First of four jaws, at 90° to each other, in a self-centring chuck. Heights are from the chuck's back face, radii from its axis.
- Slot: 13 mm wide, floor at 35, chuck face at 50. Ribs on both sides, from height 41.5 to 46.5, narrow it to 8 mm.
- Scroll: a spiral rib, 2.4 mm wide, 2.5 high, top at 37.4, pitch 5, from radius 16 to 26.6, growing counter-clockwise as seen from the chuck's face. With the jaw's nose at radius 9.5, the middle of a groove in this slot is at 21.625.
- Travel: nose from radius 1 to 11, always driven by two turns of the spiral.
- Work: bars of 3 to 22 mm, and rings gripped from inside.
- Grip: 2.5 kN.
- The jaws meet at the centre. No part may rise above height 75.
- 2,000 a year of this jaw.

The groove's middle lies 12.125 mm behind the nose, so the teeth sit at 2.125 mm and every 5 mm after it. When the jaws close on a bar, five teeth are enough to keep two of them driven over the whole travel. When they open into a ring, five would leave only one driven until the nose has moved from radius 1 to 1.375, and miss the two turns there, so the jaw has a sixth tooth, at 27.125 mm. A straight-moving tooth meets turns of every radius, so its inner flank is hollowed to 28 mm, larger than the scroll's biggest turn, and its outer flank bulges at 15.5 mm, close to the smallest.

With the sixth tooth, two teeth always share 2.5 kN. Each is 13 mm wide and about 2.2 mm thick on average, which gives roughly 170 MPa at the root. 42CrMo4 carries that, and nitriding hardens the flanks without warping them. The jaw is milled, then ground where it slides and grips.

The nose is a 90° vee with a 2 mm land, so four jaws close to a 2 mm square. Steps fall outward from 17 to 6 mm above the chuck face, and their outer sides hold rings. Grooves 5.03 mm high take the slot's ribs and stop the jaw tipping.

The model, in FreeCAD:

```python
"""Jaw A, for the slot at 225 degrees: the nose is at x = 0, heights are the chuck's."""

import math
import FreeCAD as App
import Part
from FreeCAD import Vector

PLAY = 0.03
GAP = 0.2  # from CHUCK_FLOOR up to the jaw's underside
CHUCK_H = 50
CHUCK_FLOOR = 37.5
JAW_ANGLES = (225, 315, 45, 135)  # slots of jaws A to D, in the order that they are wound in: A has its first tooth nearest the nose
JAW_W, JAW_L, JAW_LAND, JAW_R = 13, 32, 2, 9.5
JAW_STEPS = ((11, 17), (21.5, 11.5), (32, 6))  # outer end from the nose, height over the chuck's face
FIRST_TOOTH = 2
JAW_PAD, JAW_RELIEF, SERRATION_W, SERRATION_DEPTH, SERRATION_DROP = 6, 0.8, 1, 0.6, 2.5
RIB_Z = 41.5
RIB_H = 5
JAW_WAIST = 7.5
SCROLL_D = 54.6
SCROLL_PITCH = 5
SPIRAL_H = 2.5
SPIRAL_R = 16
JAW_TOOTH_T = 2.4
JAW_ROOT = CHUCK_FLOOR + GAP


def jaw_teeth(angle):
    """Distances from a jaw's nose to its teeth, which lie in the middle of the scroll's groove."""
    first = (SPIRAL_R + SCROLL_PITCH * (angle / 360 + 0.5) - JAW_R - FIRST_TOOTH) % SCROLL_PITCH + FIRST_TOOTH
    return [first + n * SCROLL_PITCH for n in range(6)]  # the sixth keeps two driven when the jaws open into a small ring


def tooth_flanks(middle):
    """Centre and radius of a jaw tooth's hollow and bulging flank: they clear the scroll's largest and smallest turn."""
    hollow, bulging, aside = SCROLL_D / 2 + 0.7, SPIRAL_R - 0.5, SCROLL_PITCH / (2 * math.pi)
    return [((middle + side * JAW_TOOTH_T / 2 - (r**2 - aside**2) ** 0.5, aside), r) for side, r in ((-1, hollow), (1, bulging))]


def jaw_tooth(middle):
    """A tooth under the jaw's root, across the jaw's whole width."""
    flanks = []
    for (x, y), r in tooth_flanks(middle):
        flanks.append([Vector(x + (r**2 - (across - y) ** 2) ** 0.5, across, JAW_ROOT) for across in (-JAW_W / 2, 0, JAW_W / 2)])
    hollow, bulging = flanks
    wire = Part.Wire([
        Part.Arc(*hollow).toShape(),
        Part.makeLine(hollow[2], bulging[2]),
        Part.Arc(*reversed(bulging)).toShape(),
        Part.makeLine(bulging[0], hollow[0]),
    ])
    return Part.Face(wire).extrude(Vector(0, 0, -SPIRAL_H))


def jaw_outline():
    """A jaw from above: a vee nose with a narrow land. It runs on past the end, which the last step rounds."""
    half = (JAW_W - PLAY) / 2
    end = JAW_L + JAW_LAND
    points = [(0, -JAW_LAND / 2), (half - JAW_LAND / 2, -half), (end, -half), (end, half), (half - JAW_LAND / 2, half),
              (0, JAW_LAND / 2), (0, -JAW_LAND / 2)]
    return Part.Face(Part.makePolygon([Vector(x, y, 0) for x, y in points]))


def inside_steps():
    """Steps that fall from the nose outward, turned about the axis of the closed jaws."""
    closed, start = -JAW_LAND / 2, 0
    cylinders = []
    for end, height in JAW_STEPS:
        reaches = ((end, height - JAW_RELIEF), (start + JAW_PAD, height)) if start else ((end, height),)
        for reach, top in reaches:
            cylinders.append(Part.makeCylinder(reach + JAW_LAND / 2, CHUCK_H + top - JAW_ROOT, Vector(closed, 0, JAW_ROOT)))
        start = end
    steps = cylinders[0].multiFuse(cylinders[1:]).removeSplitter()
    for end, height in JAW_STEPS[:2]:
        base = Vector(closed, 0, CHUCK_H + height - SERRATION_DROP - SERRATION_W)
        ring = Part.makeCylinder(JAW_L, SERRATION_W, base)
        ring = ring.cut(Part.makeCylinder(end + JAW_LAND / 2 - SERRATION_DEPTH, SERRATION_W, base))
        steps = steps.cut(ring)
    # the cylinders' seams go behind the nose
    steps = steps.rotated(Vector(closed, 0, 0), Vector(0, 0, 1), 180)
    for _, height in JAW_STEPS:
        corner = Vector(-SERRATION_DEPTH, -JAW_W / 2, CHUCK_H + height - SERRATION_DROP - SERRATION_W)
        steps = steps.cut(Part.makeBox(2 * SERRATION_DEPTH, JAW_W, SERRATION_W, corner))
    return steps


angle = JAW_ANGLES[0]

jaw = inside_steps().multiFuse([jaw_tooth(middle) for middle in jaw_teeth(angle)])
jaw = jaw.common(jaw_outline().extrude(Vector(0, 0, 2 * CHUCK_H)))
for y in (-JAW_WAIST / 2 - JAW_W, JAW_WAIST / 2):
    jaw = jaw.cut(Part.makeBox(3 * JAW_L, JAW_W, RIB_H + PLAY, Vector(-1.5 * JAW_L, y, RIB_Z - PLAY / 2)))

result = jaw.removeSplitter()
Part.show(result)
```
